Two steel covers, 4 mm thick, close the rear of a robot's cast connector box, and water must stay out to IP67. From the middle of the box's milled face, 552 × 176 mm, the covers are centred 100 mm to one side (332 × 164 mm) and 168 mm to the other (196 × 164 mm), each over an opening 36 mm narrower and 126 mm high with 12 mm corners. M6 screws with thread lock, in tapped holes that run through into the box, stand in rows 72 mm above and below the middle, five at 72 mm pitch on the large cover and three at 76 mm on the small one, with one more at each end, 8 mm inside the cover's edge; the seal between, 100 a year, must survive repeated opening and traces of oil.

The covers stand only 4 mm apart, so one sheet seals both. It measures 532 × 164 mm, the outline of the two covers together, and a 40 mm web between its openings serves the neighbouring edges of both. One piece also leaves no joint for water between them.

NBR stands oil. At 1.5 mm thick it is squeezed by a fifth, to 1.2 mm, which takes up small waves in the covers. The screws are at most 76 mm apart, so the pressure reaches all the way round.

The twenty screw holes are 6.6 mm, wide enough that the threads don't drag the rubber. The sheet therefore can't be trusted to seal the screws themselves: water that creeps under a head is stopped by the thread lock, which must be renewed at each opening. Along the rows, 5.7 mm of rubber remains between hole and opening. The sheet is laser-cut, which needs no die at 100 a year.

The model, in FreeCAD:

```python
"""Panel gasket; the middle of the box's milled face is at (0, 108)."""

import math
import FreeCAD as App
import Part
from FreeCAD import Vector


def disc(d, thickness, centre=(0, 0)):
    return Part.makeCylinder(d / 2, thickness, Vector(*centre, 0))


def oblong(w, h, r, thickness, centre=(0, 0)):
    box = Part.makeBox(w, h, thickness, Vector(centre[0] - w / 2, centre[1] - h / 2, 0))
    return box.makeFillet(r, [e for e in box.Edges if e.BoundBox.ZLength > thickness / 2])


def grid(us, vs):
    return [(u, v) for u in us for v in vs]


CLEAR = {4: 4.5, 5: 5.5, 6: 6.6, 8: 9, 10: 11, 12: 13.5, 16: 17.5, 20: 22}
GASKET = 1.5
BOX_W = 552
BOX_H = 176
BOX_Z = 108
SERVICE_PANEL, PLUG_PANEL = (100, 332), (-168, 196)  # middle, width
PANEL_PITCH, PANEL_END_LAND, PANEL_END_SCREW = 80, 18, 8  # screws on all four sides keep the gasket pressed

PANEL_WAYS = [oblong(w - 2 * PANEL_END_LAND, BOX_H - 50, 12, GASKET, (middle, BOX_Z)) for middle, w in (SERVICE_PANEL, PLUG_PANEL)]


def panel_screws(panel):
    """A row along the top, a row along the bottom, and one screw at each end."""
    middle, w = panel
    row = w - 44
    spans = math.ceil(row / PANEL_PITCH)
    end = w / 2 - PANEL_END_SCREW
    rows = grid([middle + row * (k / spans - 0.5) for k in range(spans + 1)], (BOX_Z - 72, BOX_Z + 72))
    return rows + [(middle + end, BOX_Z), (middle - end, BOX_Z)]


PANEL_SCREWS = panel_screws(PLUG_PANEL) + panel_screws(SERVICE_PANEL)

gasket = oblong(BOX_W - 20, BOX_H - 12, 16, GASKET, (0, BOX_Z))
result = gasket.cut(PANEL_WAYS + [disc(CLEAR[6], GASKET, p) for p in PANEL_SCREWS])
Part.show(result)
```
